A drone's motor housing needs a cover that also carries and cools the speed controller inside it. Take the joint face as z = 0, with z pointing into the housing and x along the arm.

- Housing outline: x from -56 to 42, 50 mm wide, the two corners at x = 42 rounded to 12 mm.
- Housing opening: 46 mm wide from x = -48 to 29, then 20 mm wide to x = 39.5.
- Tapped M3 holes in the housing at (-52, ±15) and (33, ±15).
- Behind x = -56 stands a 36 mm round sleeve, its axis at z = 13.
- Controller: 60 x 40 mm, corners 5.5 mm, 22 mm high with its plugs, centred on x = -4. It is bonded in, and its plugs must stay below z = 20.
- Heat: about 15 W while hovering.
- Spray and rinse water outside; 960 needed a year.

Heat and height decide this cover. Aluminium 6061-T6 carries the heat straight through, and milling gives a flat joint face and an exact seat.

I start from 6 mm thickness. A recess 3 mm deep follows the housing's opening and gives the leads room. Within it the controller gets its own seat, 4 mm below the joint face and 0.5 mm larger all round for the adhesive. The plugs then end at z = 18.

The 2 mm left under the controller costs almost nothing in temperature: 15 W x 0.002 m / (167 W/mK x 0.0024 m²) is under 0.1 K. The air outside sets the real limit.

The rear edge stops 0.2 mm short of the sleeve, which reaches below the joint face. Four 3.4 mm holes take the screws. The outer lower edges, apart from the rear one, are rounded to 5 mm.

CAD program (FreeCAD, mm):

```python
"""Mount lid. Closes the mount and cools the speed controller; its joint face lies on z = 0, on a film of non-setting flange sealant."""

import FreeCAD as App
import Part
from FreeCAD import Vector

CLEAR = {3: 3.4, 4: 4.5, 5: 5.5}  # clearance holes by thread
MOUNT_W = 50
MOUNT_BACK = -56
MOUNT_NOSE = 42
MOUNT_CORNER = 12
MOUNT_ROUND = 5
LID_T = 6
LID_RECESS = 3
LID_GAP = 0.2
BAY_X, BAY_L, BAY_W, BAY_CORNER, BAY_TIP, BAY_TIP_W = -9.5, 77, 46, 5.5, 39.5, 20  # room for the speed controller
LID_HOLES = [(x, y) for x in (-52, 33) for y in (-15, 15)]
ESC_X = -4
ESC_L = 60
ESC_W = 40
ESC_CORNER = 5.5
ESC_SEAT = 4
ESC_PLAY = 0.5


def mount_block(back, depth):
    block = Part.makeBox(MOUNT_NOSE - back, MOUNT_W, depth, Vector(back, -MOUNT_W / 2, -depth))
    corners = [e for e in block.Edges
               if abs(e.CenterOfMass.z + depth / 2) < 0.01 and e.CenterOfMass.x > MOUNT_NOSE - 0.01]
    return block.makeFillet(MOUNT_CORNER, corners)


def rounded_box(x, length, width, corner, depth):
    box = Part.makeBox(length, width, depth, Vector(x - length / 2, -width / 2, -depth))
    return box.makeFillet(corner, [e for e in box.Edges if abs(e.CenterOfMass.z + depth / 2) < 0.01])


def controller_bay(depth):
    bay = rounded_box(BAY_X, BAY_L, BAY_W, BAY_CORNER, depth)
    tip = rounded_box(0, 2 * BAY_TIP, BAY_TIP_W, BAY_CORNER, depth)
    return bay.fuse(tip).removeSplitter()


def controller_seat(depth):
    return rounded_box(ESC_X, ESC_L + 2 * ESC_PLAY, ESC_W + 2 * ESC_PLAY, ESC_CORNER + ESC_PLAY, depth)


back = MOUNT_BACK + LID_GAP
lid = mount_block(back, LID_T)
# all round the outer face, except along the back
rim = [e for e in lid.Edges
       if abs(e.CenterOfMass.z + LID_T) < 0.01 and e.CenterOfMass.x > back + 0.01]
lid = lid.makeFillet(MOUNT_ROUND, rim)
lid = lid.cut(controller_bay(LID_RECESS))
lid = lid.cut(controller_seat(ESC_SEAT))
for x, y in LID_HOLES:
    lid = lid.cut(Part.makeCylinder(CLEAR[3] / 2, LID_T + 2, Vector(x, y, -LID_T - 1)))

result = lid.removeSplitter()
Part.show(result)
```
